- This small gear drives the output wheel of a model servo and is itself turned by a brass wheel fixed to it.
- Runs on a fixed, hardened 2.0 mm pin, greased, at about 230 rpm.
- Output wheel: 33 teeth, module 0.5, 20°, shift -0.03, 11.45 mm away. It must turn 2.75 times slower.
- Heights from this gear's lower end: output wheel from -0.1 to 3.7 mm; brass wheel from 4.0 to 6.2 mm, up to 15.4 mm across.
- Another gear ends at 0; a fixed bush begins at 6.6 mm.
- Stall: 0.40 N m from the brass wheel, about a tenth of it lost to friction; 119 N at the output teeth.
- The shop has no reamer under 2 mm and cannot grind bores under 3 mm.
- 50,000 a year.

A ratio of 2.75 to a 33-tooth wheel means 12 teeth. So few would be undercut at 20°, so they are shifted by +0.45, which also thickens their roots. Even by the plain Lewis factor for 12 teeth, the root sees 119 / (3.7 × 0.5 × 0.245) = 263 MPa. Hardened 42CrMo4 takes that easily.

The blank is turned and reamed from bar, then hobbed over its whole 6.3 mm in one pass. That length leaves 0.3 mm of end play under the bush.

Over 2.3 mm at one end the teeth are turned down to 6.3 mm. This toothed spigot keys the brass wheel, and the shoulder below sets its height. At 0.40 N m the twelve flanks bear only about 11 MPa.

The bore is 2.03 mm, reamed before hardening. It cannot be ground afterwards, and a closer one could bind on the pin.

The part in FreeCAD (millimetres):

```python
"""Third pinion, drawn upside down: z = 0 is its upper end, where the brass wheel sits, and its lower end is at z = 6.3."""

import math
import FreeCAD as App
import Part
from FreeCAD import Vector

BACKLASH = 0.03  # off each tooth
CLOSE_BACKLASH = 0.015  # in the last two meshes, which set the play of the arm
TEETH = 12
MODULE = 0.5
SHIFT = 0.45
PRESSURE_ANGLE = 20
EDGE_R = 0.2
PIN_BORE = 2.03  # reamed before hardening, not lapped after: no wheel grinds a bore under 3
WHEEL_1_Z = -1.4
PINION_1_L = 3.1
PINION_3_Z = WHEEL_1_Z + PINION_1_L
PINION_3_L = 6.3
WHEEL_3_Z = 5.7
STACK_TOP = PINION_3_Z + PINION_3_L
SPIGOT = 6.3  # the teeth are turned down to this, and key the wheel
BREAK = 0.1

TIP_D = MODULE * (TEETH + 2 + 2 * SHIFT)
ROOT_D = MODULE * (TEETH - 2.5 + 2 * SHIFT)


def half_tooth(r):
    """Half the angle that an involute tooth takes at radius r."""
    pressure = math.radians(PRESSURE_ANGLE)
    pitch_r = MODULE * TEETH / 2
    thickness = MODULE * (math.pi / 2 + 2 * SHIFT * math.tan(pressure)) - CLOSE_BACKLASH
    here = math.acos(min(1, pitch_r * math.cos(pressure) / r))
    return thickness / 2 / pitch_r + math.tan(pressure) - pressure - (math.tan(here) - here)


def polar(r, angle):
    return Vector(r * math.cos(angle), r * math.sin(angle), 0)


def toothed(outside):
    """The gear's outline out to a diameter, with a tooth on +x."""
    tip, root = outside / 2, ROOT_D / 2
    middle = (root + tip) / 2
    pitch = 2 * math.pi / TEETH
    edges = []
    for i in range(TEETH):
        a = i * pitch
        rising = [polar(r, a - half_tooth(r)) for r in (root, middle, tip)]
        falling = [polar(r, a + half_tooth(r)) for r in (tip, middle, root)]
        next_root = polar(root, a + pitch - half_tooth(root))
        edges += [
            Part.Arc(*rising).toShape(),
            Part.Arc(rising[-1], polar(tip, a), falling[0]).toShape(),
            Part.Arc(*falling).toShape(),
            Part.Arc(falling[-1], polar(root, a + pitch / 2), next_root).toShape(),
        ]
    return Part.Face(Part.Wire(edges))


def turned(points):
    """A round piece, from the (diameter, height) points of its half section."""
    corners = [Vector(d / 2, 0, z) for d, z in points]
    section = Part.Face(Part.makePolygon(corners + corners[:1]))
    return section.revolve(Vector(0, 0, 0), Vector(0, 0, 1), 360)


length, spigot_l = PINION_3_L, STACK_TOP - WHEEL_3_Z

# The blank, from the end of its spigot, at z = 0, to the end of its teeth
blank = turned([
    (PIN_BORE, 0),
    (SPIGOT - 2 * EDGE_R, 0),
    (SPIGOT, EDGE_R),
    (SPIGOT, spigot_l),
    (TIP_D, spigot_l),
    (TIP_D, length - BREAK),
    (TIP_D - 2 * BREAK, length),
    (PIN_BORE, length),
])
# Half a pitch round, so that the seam of the blank falls in a gap between teeth
blank.rotate(Vector(0, 0, 0), Vector(0, 0, 1), 180 / TEETH)

teeth = toothed(TIP_D + BACKLASH).extrude(Vector(0, 0, length))

result = blank.common(teeth)
Part.show(result)
```
